- Keeps the inner of two nested compression springs straight in a robot's balancer can.
- The spring: 116 mm outside, 92 mm inside, 560 mm free. In service it works between 475 and 273 mm and pushes up to 3.7 kN.
- It stands on a piston's flat face, which has a recess 104 mm in diameter and 4 mm deep.
- At the far end a cover reaches 8 mm into the spring.
- A 25 mm rod runs through the middle.
- The wire may rub on the guide at every stroke, with no relubrication.
- 1,000 a year.

A spring 5.4 times as long as its mean diameter, pressed to half its length, tends to bow sideways. It needs support from inside, in something that the wire can rub on dry. Acetal does that. Turning it from tube saves boring out a solid bar, but because of the wide rim over two thirds of the tube still goes to chips, about 1.2 kg a guide.

The rim is 104.09 mm across and 4 mm thick. It presses into the piston's recess and lies flush, so the spring stands partly on it; even the full 3.7 kN would be only 2 MPa there. Next comes a 90 mm step, 8 mm long, which centres the end coil with 1 mm play all round.

The rest is 82 mm across, 5 mm clear of the coils, so it touches only if the spring bows. It ends 252 mm from the piston, 13 mm short of the cover at full compression. The 70 mm bore leaves ample room for the rod.

CAD program (build123d, mm):

```python
"""Spring guide."""

import math
from collections import namedtuple
from functools import cache
from build123d import *

X, Y, Z, O = Vector(1, 0, 0), Vector(0, 1, 0), Vector(0, 0, 1), Vector(0, 0, 0)
SIDES = (1, -1)
CUT = Mode.SUBTRACT
SHRUNK = 0.09
P9 = 0.02
LEAD = 0.8
PITCH = {3: 0.5, 4: 0.7, 5: 0.8, 6: 1, 8: 1.25, 10: 1.5, 12: 1.75, 16: 2, 20: 2.5}
KEYS = {15: (5, 5, 3), 20: (6, 6, 3.5), 22: (6, 6, 3.5), 30: (8, 5, 3.1), 35: (10, 8, 5)}
Round = namedtuple("Round", "outside inside", defaults=((),))  # a turned piece: two lines of (radius, z)


def outline(circles, inset=0):
    """Lines and arcs round circles (x, y, radius), anticlockwise; a negative radius is a hollow."""
    rings = [(Vector(x, y), r - inset) for x, y, r in circles]
    normals = []
    for (a, ra), (b, rb) in zip(rings, rings[1:] + rings[:1]):
        angle = math.atan2((b - a).Y, (b - a).X) - math.acos((ra - rb) / (b - a).length)
        normals.append(angle)
    edges = []
    for k, (c, r) in enumerate(rings):
        on = lambda angle, c=c, r=r: c + Vector(math.cos(angle), math.sin(angle)) * r
        sweep_ = (normals[k] - normals[k - 1]) % math.tau - (math.tau if r < 0 else 0)
        if abs(r * sweep_) > 1e-6:
            edges.append(Edge.make_three_point_arc(on(normals[k - 1]), on(normals[k - 1] + sweep_ / 2), on(normals[k])))
        edges.append(Edge.make_line(on(normals[k]), on(normals[k], *rings[(k + 1) % len(rings)])))
    return Wire(edges)


def across(axis, level):
    """The sketch plane across an axis: (y, z) across X, (x, z) across Y, (x, y) across Z."""
    return Plane.YZ.offset(level) if axis == X else Plane.XZ.offset(-level) if axis == Y else Plane.XY.offset(level)


def prism(circles, axis, start, end, inset=0):
    return Solid.extrude(Face(across(axis, start) * outline(circles, inset)), axis * (end - start))


def spun(points, axis=Z, at=O):
    """A solid of revolution from its half section of (radius, height)."""
    section = Face(Wire.make_polygon([(r, 0, z) for r, z in points]))
    return Solid.revolve(Plane(at, z_dir=axis) * section, 360, Axis(at, axis))


def steps(z, *sizes, lead=LEAD, bore=False):
    """The line of a shaft or bore from z through (diameter, up to z) steps, with its outer corners chamfered."""
    s, line = -1 if bore else 1, []
    for k, (d, top) in enumerate(sizes):
        low, high = (lead if j in (-1, len(sizes)) or s * (d - sizes[j][0]) > 3 * lead else 0 for j in (k - 1, k + 1))
        line += [(d / 2 - s * low, z)] * bool(low) + [(d / 2, z + low), (d / 2, top - high)] + [(d / 2 - s * high, top)] * bool(high)
        z = top
    return line


def bores(z, *sizes, lead=LEAD):
    return steps(z, *sizes, lead=lead, bore=True)


def half_section(shape):
    inside = list(shape.inside) or [(0, shape.outside[0][1]), (0, shape.outside[-1][1])]
    return Face(Wire.make_polygon([(r, 0, z) for r, z in [*shape.outside, *inside[::-1]]]))


def tap_drill(holes):
    """Diameter and depth of the hole under a thread."""
    pitch = holes.pitch or PITCH[holes.d]
    return {8: 6.8, 12: 10.2}.get(holes.d, holes.d - pitch), holes.depth + (0 if holes.through else math.ceil(2 * pitch))


def drill(*groups):
    for h in groups:
        end = -h.depth - h.through
        line = [(h.d / 2, 1), (h.d / 2, end)]
        if h.kind == "tap" and not h.through:
            core, deep = tap_drill(h)
            line += [(core / 2, end), (core / 2, -deep)]
        add([spun([(0, 1), *line, (0, line[-1][1])], h.out, p) for p in h.spots], mode=CUT)


def key_seat(k):
    width, _, depth = KEYS[k.shaft]
    add(prism([(0, k.z + s * (k.length - width) / 2, (width - P9) / 2) for s in SIDES], X, k.shaft / 2 - depth, k.shaft), mode=CUT)


CORD, SQUEEZE, GROOVE_W = 3, 0.6, 4  # O-rings


def spigot_groove(g):
    root = g.d / 2 - CORD + SQUEEZE
    add(spun([(root, g.z - GROOVE_W / 2), (g.d, g.z - GROOVE_W / 2), (g.d, g.z + GROOVE_W / 2), (root, g.z + GROOVE_W / 2)]), mode=CUT)


def turned(shape, *holes, groove=None, keyways=()):
    with BuildPart() as piece:
        revolve(half_section(shape), Axis.Z)
        if groove:
            spigot_groove(groove)
        for k in keyways:
            key_seat(k)
        drill(*holes)
    return piece.part


GUIDE_D = 104
GUIDE_RIM = 4
SPIGOT_D = 90
SPIGOT_L = 8
SPRING_GUIDE = Round(steps(-GUIDE_RIM, (GUIDE_D + SHRUNK, 0), (SPIGOT_D, SPIGOT_L), (82, 252)), bores(-GUIDE_RIM, (70, 252), lead=0))  # it keeps the inner spring straight


@cache
def make_spring_guide():
    return turned(SPRING_GUIDE)


result = make_spring_guide()
```
